This valve body admits hydrofluoric acid, peroxide or ammonia, at 6 bar and 60 l/min, to a header. Origin: valve axis, tube plane; z runs forward. A 1 inch flare joint (1-7/16-12) points up, tip at 74 mm. The header's tube end, 25.4 mm outside, is fused into the right face at 33 mm. A rinse hose joint (3/4 inch flare, 1-20 UNEF) points down, tip at 101 mm, z 5.5. A 19 mm plug shuts at z 15 and lifts 4 mm; its 56 mm diaphragm rim lies at z 24, with a 2 × 2 mm tongue on 51 mm diameter, under a 58 mm ring seated at z 27.5. A rinse valve, 52 mm below the axis, has an M20 × 1 gland and 10 mm stem; it joins the hose to the header side. The bonnet lies at z 29, a plate at z −19. Four M4 screws pass at ±28, ±17; four more hold the plate from behind, at x ±16, y 24 and −62. An M3 screw 15 mm below the gland's axis locks the gland. Forty a year.

These liquids leave the fluoropolymers, and the fused header end asks for PFA. At 40 a year I mill the body from block and turn the two ports.

The supply comes down a 20 mm bore that ends under a 15 mm seat. A 4 mm lift opens π × 15 × 4 = 188 mm² round it, more than the seat's 177 mm², so the lift doesn't throttle. Round the raised seat lies a 46 mm chamber. A 10 × 18 mm passage sinks from it to meet the header's bore, which stops 15.5 mm from the axis. Supply bore and passage stay 2.5 mm apart, the thinnest wall between them.

With the supply under the seat, the chamber belongs to the header side. A slanted 4 mm drilling leads from it to below the rinse valve's seat, and the hose's 6 mm way leaves above that seat. The stem's seal then sees pressure only during rinsing.

The model, in build123d:

```python
"""Inlet body."""

from collections import namedtuple
from build123d import *

CLEARANCE = {3: 3.4, 4: 4.5, 5: 5.5, 6: 6.6}  # ISO 273 holes, by the screw's thread
LINE_Y = 170
PANEL_Y = 195
Flare = namedtuple("Flare", "tube wall bore nose nose_l standard thread pitch thread_l neck nut nut_l crown")
FLARE_1 = Flare(25.4, 2.4, 20, 27.5, 10, "1-7/16-12 UN", 36.51, 2.117, 28, 33, 44, 28, 5)  # 1 inch heavy-wall PFA tube
FLARE_34 = Flare(19.05, 1.6, 16, 20.5, 9, "1-20 UNEF", 25.4, 1.27, 12, 23.5, 34, 24, 2)  # 3/4 inch PFA tube
FLARE_38 = Flare(9.53, 1.6, 6, 10.5, 8, "5/8-20 UN", 15.88, 1.27, 10, 13.5, 24, 22, 4)  # 3/8 inch PFA tube
NOSE_CHAMFER = 1.5
SOCKET_L, FUSION_FIT = 6, 0.1  # the header's tube end is fused into a socket in the body's side, which is so much tighter
INLET_TIP = 74
BLEED_TIP = 101
BASE_Z, BASE_T = LINE_Y - PANEL_Y, 6
BODY_BACK, BODY_FACE = BASE_Z + BASE_T, 29
BASE_TAP = 15
RIM_Z = 26  # dry side of the diaphragm's rim
SEAT_BORE = 15
SEAT_D = 19
SEAT_Z = 15
CHAMBER_D = 46
CHAMBER_Z = 13
PASSAGE_AT, PASSAGE_W, PASSAGE_L = 17.5, 10, 18  # from the chamber down to the outlet
RIGHTWARD = -90
BORE_FLOOR, OUTLET_BORE_END, SEAT_BORE_END = -FLARE_34.bore / 2 - 1, PASSAGE_AT - 2, 1  # the ways end so far under, short of and past the valve's middle
DIAPHRAGM_D, RIM_T, TONGUE_D, TONGUE_W, TONGUE_H = 56, 2, 51, 2, 2
RIM_RING_H = 1.5
CLAMP_SEAT_Z = RIM_Z + RIM_RING_H  # the 58 mm ring stops on this step, which sets the squeeze of the diaphragm's rim
CORNER_R = 5.5  # inside corners of bodies and bonnets
BODY_W, SPINE_W, SPINE_TOP, SHOULDER_TOP, SHOULDER_BOTTOM, SPINE_BOTTOM = 66, 44, 31, 22, -62, -75
BODY_CHAMFER = 2
BONNET_R = 3
TIE_X, TIE_Y = 28, 17  # white screws from the front, tightened to 0.7 N m
TIE_BOLTS = [(x, y) for y in (TIE_Y, -TIE_Y) for x in (-TIE_X, TIE_X)]
CLAMP_D = 58
HAND_BOLTS = [(x, y) for y in (24, -62) for x in (-16, 16)]  # base to body
BLEED_Y, BLEED_PORT_Z = -52, 5.5
BOTTOM_BORE_END = BLEED_Y - 3  # the port leaves over the seat, so that the stem's seal lies on the hose's side
BLEED_BORE = 10
BLEED_SEAT = 4
BLEED_SEAT_Z = 2
BLEED_FLOOR = -9
BLEED_WAY_FROM, BLEED_WAY_SLOPE, BLEED_WAY_L = (0, -CHAMBER_D / 2, 14), 36, 36  # slanted drilling from the main chamber to under the seat
BLEED_WAY = Vector(0, -1, 0).rotate(Axis.X, BLEED_WAY_SLOPE)
GLAND_THREAD = 20
GLAND_PITCH = 1
GLAND_FLOOR = 15
GLAND_TAP_Z = 17
LOCK_AT = 15
LOCK_TAP = 8
BLEED_SEAT_MOUTH, BLEED_LEAD_IN = BLEED_SEAT + 1, BLEED_BORE + 1.5
UP = (Align.CENTER, Align.CENTER, Align.MIN)
DOWN = (Align.CENTER, Align.CENTER, Align.MAX)
CUT = Mode.SUBTRACT


def half_section(*points):
    """A closed outline of radii and heights, to be revolved about z."""
    with BuildSketch(Plane.XZ) as section:
        Polygon(*points, align=None)
    return section.sketch


def pointing(origin, way):
    """A place whose z runs along way."""
    return Plane(origin=origin, z_dir=way).location


def flare_cone(flare):
    """Radius plus height of the nose's 45 degree sealing cone."""
    return flare.nose / 2 - NOSE_CHAMFER


def flare_port(flare, length):
    """Neck, thread and nose of a male flare port, not yet bored."""
    start, end = -flare.nose_l, -flare.nose_l - flare.thread_l
    with BuildPart() as port:
        revolve(half_section((0, 0), (flare_cone(flare), 0), (flare.nose / 2, -NOSE_CHAMFER), (flare.nose / 2, start),
                             (flare.thread / 2 - 1, start), (flare.thread / 2, start - 1), (flare.thread / 2, end),
                             (flare.neck / 2, end), (flare.neck / 2, -length), (0, -length)), Axis.Z)
    return port.part


def fusion_socket(flare, depth):
    """The room of the header's tube end under the face z = 0, and of the way that goes on so deep."""
    with BuildPart() as socket:
        Cylinder((flare.tube - FUSION_FIT) / 2, SOCKET_L, align=DOWN)
        Cylinder(flare.bore / 2, depth, align=DOWN)
    return socket.part


def valve_chamber(outlet):
    """The room in a body: seat bore, chamber round the raised seat, rim groove, and the passage to the outlet."""
    rim, groove = RIM_Z - RIM_T, RIM_Z - RIM_T - TONGUE_H
    inner, outer = (TONGUE_D - TONGUE_W) / 2, (TONGUE_D + TONGUE_W) / 2
    with BuildPart() as room:
        revolve(half_section((0, BORE_FLOOR), (SEAT_BORE / 2, BORE_FLOOR), (SEAT_BORE / 2, SEAT_Z), (SEAT_D / 2, SEAT_Z),
                             (SEAT_D / 2, CHAMBER_Z), (CHAMBER_D / 2, CHAMBER_Z), (CHAMBER_D / 2, rim), (inner, rim), (inner, groove),
                             (outer, groove), (outer, rim), (DIAPHRAGM_D / 2, rim), (DIAPHRAGM_D / 2, CLAMP_SEAT_Z), (0, CLAMP_SEAT_Z)), Axis.Z)
        with BuildSketch(Plane.XY.offset(CHAMBER_Z)):
            with Locations(Rot(0, 0, outlet) * Pos(0, PASSAGE_AT)):
                SlotOverall(PASSAGE_L, PASSAGE_W)
        extrude(amount=BORE_FLOOR - CHAMBER_Z)
    return room.part


def hand_valve_chamber(outlet):
    with BuildPart() as room:
        add(valve_chamber(outlet))
        with Locations((0, 0, CLAMP_SEAT_Z)):
            Cylinder(CLAMP_D / 2, BODY_FACE - CLAMP_SEAT_Z, align=UP)
    return room.part


def body_outline(z, shoulder_bottom, spine_bottom, rounded=False):
    """The cross-shaped outline of a header valve's body or bonnet, at height z."""
    with BuildSketch(Plane.XY.offset(z)) as outline:
        with Locations((0, SHOULDER_TOP)):
            Rectangle(BODY_W, SHOULDER_TOP - shoulder_bottom, align=(Align.CENTER, Align.MAX))
        with Locations((0, SPINE_TOP)):
            Rectangle(SPINE_W, SPINE_TOP - spine_bottom, align=(Align.CENTER, Align.MAX))
        fillet([v for v in outline.vertices() if abs(v.X) < BODY_W / 2 and min(spine_bottom, shoulder_bottom) < v.Y < SPINE_TOP], CORNER_R)
        corners = [v for v in outline.vertices() if (abs(v.X), v.Y) in {(BODY_W / 2, SHOULDER_TOP), (BODY_W / 2, shoulder_bottom),
                                                                        (SPINE_W / 2, SPINE_TOP), (SPINE_W / 2, spine_bottom)}]
        if rounded:
            fillet(corners, BONNET_R)
        else:
            chamfer(corners, BODY_CHAMFER)
    return outline.sketch


def bore_ends(outlet):
    """Where the bores of a header valve's socket and top port end: one in the outlet's passage, the other under the seat."""
    return (OUTLET_BORE_END, -SEAT_BORE_END) if outlet == RIGHTWARD else (-FLARE_1.bore / 2, OUTLET_BORE_END)


top = FLARE_1
top_tip = INLET_TIP
bottom = FLARE_34
outlet = RIGHTWARD

right_end, top_end = bore_ends(outlet)
right_side, top_port = pointing((BODY_W / 2, 0, 0), (1, 0, 0)), pointing((0, top_tip, 0), (0, 1, 0))
bottom_port = pointing((0, -BLEED_TIP, BLEED_PORT_Z), (0, -1, 0))
with BuildPart() as body:
    extrude(body_outline(BODY_BACK, SHOULDER_BOTTOM, SPINE_BOTTOM), amount=BODY_FACE - BODY_BACK)
    with Locations(right_side):
        add(fusion_socket(FLARE_1, BODY_W / 2 - right_end), mode=CUT)
    with Locations(top_port):
        add(flare_port(top, top_tip - SPINE_TOP))
        Hole(top.bore / 2, top_tip - top_end)
    with Locations(bottom_port):
        add(flare_port(bottom, BLEED_TIP + SPINE_BOTTOM))
        Hole(FLARE_38.bore / 2, BLEED_TIP + BOTTOM_BORE_END)
    add(hand_valve_chamber(outlet), mode=CUT)
    with Locations((0, BLEED_Y, BODY_FACE)):
        CounterBoreHole((GLAND_THREAD - GLAND_PITCH) / 2, GLAND_THREAD / 2, BODY_FACE - GLAND_TAP_Z, BODY_FACE - GLAND_FLOOR)
    with Locations((0, BLEED_Y, GLAND_FLOOR)):
        CounterSinkHole(BLEED_BORE / 2, BLEED_LEAD_IN / 2, GLAND_FLOOR - BLEED_SEAT_Z, 90)
    with Locations((0, BLEED_Y, BLEED_SEAT_Z)):
        CounterSinkHole(BLEED_SEAT / 2, BLEED_SEAT_MOUTH / 2, BLEED_SEAT_Z - BLEED_FLOOR, 90)
    with Locations((0, BLEED_Y - LOCK_AT, BODY_FACE)):
        Hole(3 / 2, LOCK_TAP)
    with Locations(pointing(BLEED_WAY_FROM, -BLEED_WAY)):
        Hole(BLEED_SEAT / 2, BLEED_WAY_L)
    with Locations(*TIE_BOLTS):
        Hole(CLEARANCE[4] / 2)
    with Locations(*[(x, y, BODY_BACK) for x, y in HAND_BOLTS]):
        Cylinder(4 / 2, BASE_TAP, align=UP, mode=CUT)

result = body.part
```
